- Stops three loose-ended drive pins from creeping out of a robot's wrist gear.
- Seat: the flat boss inside a steel gear cup, 27.2 mm across, with an 11 mm bore.
- Six M4 socket head screws of class 12.9 pass through on a 19 mm circle, with heads 7 mm across. Their preload is about 5.5 kN each.
- The pins, 3 mm across, lie on the same circle between the screws and end 0.2 mm below the boss.
- Along the axis, 17 mm is free above the boss, screw heads included.
- Turns slowly, in grease.
- 300 a year.

The screws are there anyway, so a flat ring under their heads can shut the pins in without any fixing of its own.

The heads are 7 mm across, but their bearing faces may be only 6.53 mm. Each then presses on a ring 6.53 mm outside and 4.5 mm inside, about 17.6 mm². At 5.5 kN that is 313 MPa. Soft sheet would creep there and lose preload; spring steel holds it at 1 mm thickness. A thicker ring would take length from the screws' hold in their threads.

The outside is 26.5 mm. It covers the heads, which reach out to 26 mm, and stays inside the boss, so it can't touch the cup's flexing floor. The bore is 11 mm, like the boss's.

There are six 4.5 mm holes and none at the pins: the closed metal there is the whole point. The part is a laser-cut blank, tumbled to take off burrs that would spoil the clamping.

CAD program (build123d, mm):

```python
"""Pin keeper."""

from types import SimpleNamespace as Sizes
from build123d import *

CLEAR = {2.5: 2.9, 3: 3.4, 4: 4.5, 5: 5.5, 6: 6.6, 8: 9, 10: 11, 12: 13.5}
CUP = Sizes(d=60, width=6.5, pcd=54, count=12, depth=21.4, teeth=43.18, boss=27.2, boss_t=3.6, bore=11, out_pcd=19, out_screw=4, hub=18.8, rise=4.6, set=3)
KEEPER = (CUP.bore, 26.5, 1)  # a ring under the heads of axis 6's output screws; it shuts the drive pins in
UP = (Align.CENTER, Align.CENTER, Align.MIN)
HERE = Location()


def bolt_circle(place, pcd, count, start=0):
    return [place * Rot(0, 0, start + 360 * k / count) * Pos(pcd / 2, 0, 0) for k in range(count)]


def spot(places, d, height):
    """Clears a round place down to its face."""
    with Locations(*places):
        Cylinder(d / 2, height, align=UP, mode=Mode.SUBTRACT)


bore, outside, t = KEEPER
with BuildPart() as part:
    Cylinder(outside / 2, t, align=UP)
    spot([HERE], bore, t)
    spot(bolt_circle(HERE, CUP.out_pcd, 6), CLEAR[CUP.out_screw], t)

result = part.part
```
